Please draw the pin on which a small hull roller of a pool robot turns. It has to be fitted from outside the hull, with one screw, and must not turn.

Measure along the pin from the roller's middle, in mm. The roller has a bore of 3.7 and is 10.6 long, so it ends at ±5.3. On one side the hull has an open notch, 3.7 wide, from -5.5 to -9.9, with its floor 1.75 below the pin's axis. On the other side a flat pocket, 8.6 wide, ends at 17.1; its floor lies 1 below the pin's axis, with a groove 3.7 wide and 0.85 deeper as far as 8.0. At 12.8 there is a hole for a 2.9 tapping screw with a 7.5 collar. The roller carries up to 40 N, toward the hull. The pin lives in chlorinated water with sand, and 160,000 are needed a year.

One end can simply lie in the notch, because the load presses it home; only the other end needs a screw. So the piece is a round pin with a flat ear.

The pin is 3.5 across, 0.2 less than the roller's bore, and reaches to -9.3. Taken as a beam over the 11 between its seats, with the 40 N in the middle, it sees 40 × 11 / 4 / 4.2 mm³ = 26 MPa. PA6 carries that even when soaked, and it bends rather than snaps at a knock.

The ear starts at 5.5, just clear of the roller, and is 8.2 wide and 2 thick. It lies flat on the pocket's floor, so the pin cannot turn, and it gives the screw's collar a full seat round a 3.3 hole. The pin runs 2.3 into the ear, which strengthens the corner between them.

The tip and the ear leave room for water, because PA6 grows by about 2.5% once it is soaked. From the screw to the tip that is 22.1 × 0.025 = 0.55, which brings the tip to -9.85, 0.05 short of the notch's end; a tip at -9.7 would jam endwise by 0.36. The ear grows to 8.4 in its pocket of 8.6, where one 8.4 wide would grow to 8.6 and wedge. At 8.2 it still seats the whole collar.

The mould parts along the axis and needs no slides. Both ends of the pin are chamfered by 0.4.

The model, in FreeCAD:

```python
"""Roller axle. Along X from the roller's middle, with Z outward. Its ear is screwed into a square pocket, and its tip bears in a notch."""

import FreeCAD as App
import Part
from FreeCAD import Vector

CLOSE_PLAY = 0.2  # between the roller's end and the ear
ROLLER_AXLE_D = 3.5
KEEPER = 12.8
AXLE_EAR, AXLE_EAR_T, AXLE_TIP, ROLLER_HUB = 8.2, 2, 9.3, 5.3  # ear and tip leave room for PA6 to grow by 2.5 % in water


def turned_rod(start, end, d, chamfer):
    """A cylinder along X between two values, with both ends chamfered."""
    r = d / 2
    profile = Part.makePolygon([
        Vector(start, 0, 0),
        Vector(end, 0, 0),
        Vector(end, r - chamfer, 0),
        Vector(end - chamfer, r, 0),
        Vector(start + chamfer, r, 0),
        Vector(start, r - chamfer, 0),
        Vector(start, 0, 0),
    ])
    return Part.Face(profile).revolve(Vector(0, 0, 0), Vector(1, 0, 0), 360)


CLEAR = {2.9: 3.3, 3.5: 3.9, 4.2: 4.6}

root = ROLLER_HUB + CLOSE_PLAY
axle = turned_rod(-AXLE_TIP, root + 2.3, ROLLER_AXLE_D, 0.4)
ear = Part.makeBox(KEEPER + AXLE_EAR / 2 - root, AXLE_EAR, AXLE_EAR_T,
                   Vector(root, -AXLE_EAR / 2, -AXLE_EAR_T / 2))
axle = axle.fuse(ear).removeSplitter()
hole = Part.makeCylinder(CLEAR[2.9] / 2, AXLE_EAR_T + 2, Vector(KEEPER, 0, -AXLE_EAR_T / 2 - 1))
axle = axle.cut(hole)

result = axle
Part.show(result)
```
